The front half of the robot's lower drum takes the knocks and is where people push: allow 150 N. It ends on the side-to-side centre line and may not pass radius 250. Heights are from the floor, angles from the front.

- Inside it stands a skirt of radius 245.6, up to 110.
- Above it is an open sensor slot whose floor edge is at 270.
- Three sensor bezels come through at 0 and ±40 degrees, 204 high, 53.2 x 25.2 with round ends.
- A camera bezel fills the top middle. Its lower edge is a shallow V: 232.2 high at the centre, 246.2 at 42 aside and 260.2 at 68. From there it heads for 271.2 at 100, but its tips are cut off blunt at 90. It is fixed to the frame, not to this part.
- Seats with the fixing screws sit behind at ±59 degrees, centred 177 high. Their raised lands, 27.6 wide, find their place in this part: one from 230 up to a round end at 250.8, one from 114 to 124. A cover of 26 x 146 snaps into each seat and hides the screws.

It must come off quickly for service. 300 a year.

Everything here lies on one cylinder, so I bend 3 mm ABS sheet hot over a plain round former, to an outside radius of 250. Edges and openings are routed after that: the sheet shrinks when it is heated, and each percent would take 1.5 off a window 148 long. No other mould is needed.

The camera's V is the edge to watch. Its bezel stays with the frame while the drum comes and goes, so the notch follows it 1.2 lower. The sensor bezels are glued to the drum and need less: windows of 54 x 26 leave 0.4 a side and place them. The centre window ends 14 below the tip of the V, which is the narrowest bridge there.

The two upright side windows, 28 x 148, locate the seats, and keep 19 of sheet above them. The top edge is at 270, level with the slot's floor. The lower edge is near 68 at the front and rises in a curve to 105 at the sides, so it always laps the skirt by at least 5. It is painted white.

CAD program (FreeCAD, mm):

```python
"""Front drum."""

import FreeCAD as App
import Part
from FreeCAD import Vector

BODY_R = 250
SHEET = 3
INSIDE_R = BODY_R - SHEET
BELLY_Z = 46
SLOT_Z = 270
DRUM_HEM = [(0, 105), (40, 102), (80, 95), (135, 83), (185, 75), (255, 68)]  # distance from the axle, height
VEE = [(0, 231), (20, 234), (42, 245), (68, 259), (100, SLOT_Z)]  # half width, height of the camera's notch
SONAR_AZIMUTHS, SONAR_Z, SONAR_WINDOW = (0, 40, -40), 204, (54, 26)
COVER_AZIMUTHS, COVER_Z, COVER_WINDOW = (59, -59), 177, (28, 148)


def spline_face(points, end_z):
    """A face between a spline through the points and a level line at end_z."""
    spline = Part.BSplineCurve()
    spline.interpolate(points)
    first, last = points[0], points[-1]
    sides = Part.makePolygon([last, Vector(last.x, last.y, end_z), Vector(first.x, first.y, end_z), first])
    return Part.Face(Part.Wire([spline.toShape()] + sides.Edges))


def obround(size):
    """A slot of that width and height, lying or standing."""
    r = min(size) / 2
    a = max(size) / 2 - r
    edges = [
        Part.LineSegment(Vector(-a, 0, -r), Vector(a, 0, -r)).toShape(),
        Part.Arc(Vector(a, 0, -r), Vector(a + r, 0, 0), Vector(a, 0, r)).toShape(),
        Part.LineSegment(Vector(a, 0, r), Vector(-a, 0, r)).toShape(),
        Part.Arc(Vector(-a, 0, r), Vector(-a - r, 0, 0), Vector(-a, 0, -r)).toShape(),
    ]
    face = Part.Face(Part.Wire(edges))
    if size[0] < size[1]:
        face = face.rotated(Vector(0, 0, 0), Vector(0, 1, 0), 90)
    return face


def prism(azimuth, r, z, outline, depth):
    """An upright outline, extruded outward at that azimuth from radius r."""
    solid = outline.translated(Vector(0, -r, z)).extrude(Vector(0, -depth, 0))
    return solid.rotated(Vector(0, 0, 0), Vector(0, 0, 1), azimuth)


def vee():
    """The notch of the depth camera."""
    points = [(-x, z) for x, z in VEE[:0:-1]] + VEE
    return spline_face([Vector(x, 0, z) for x, z in points], SLOT_Z + 5)


def drum_half():
    """Front half of the lower drum. Its hem rises over the drive wheels."""
    section = Part.Face(Part.makePolygon([
        Vector(-BODY_R, 0, BELLY_Z),
        Vector(-INSIDE_R, 0, BELLY_Z),
        Vector(-INSIDE_R, 0, SLOT_Z),
        Vector(-BODY_R, 0, SLOT_Z),
        Vector(-BODY_R, 0, BELLY_Z),
    ]))
    drum = section.revolve(Vector(0, 0, 0), Vector(0, 0, 1), 180)

    hem = [(-y, z) for y, z in DRUM_HEM[:0:-1]] + DRUM_HEM
    below = spline_face([Vector(0, y, z) for y, z in hem], 0)
    for x in (BODY_R + 5, -BODY_R - 5):
        drum = drum.cut(below.extrude(Vector(x, 0, 0)))

    for azimuth in COVER_AZIMUTHS:
        drum = drum.cut(prism(azimuth, 230, COVER_Z, obround(COVER_WINDOW), 30))
    return drum


part = drum_half()
part = part.cut(prism(0, 200, 0, vee(), 60))
for azimuth in SONAR_AZIMUTHS:
    part = part.cut(prism(azimuth, 230, SONAR_Z, obround(SONAR_WINDOW), 30))

result = part
Part.show(result)
```
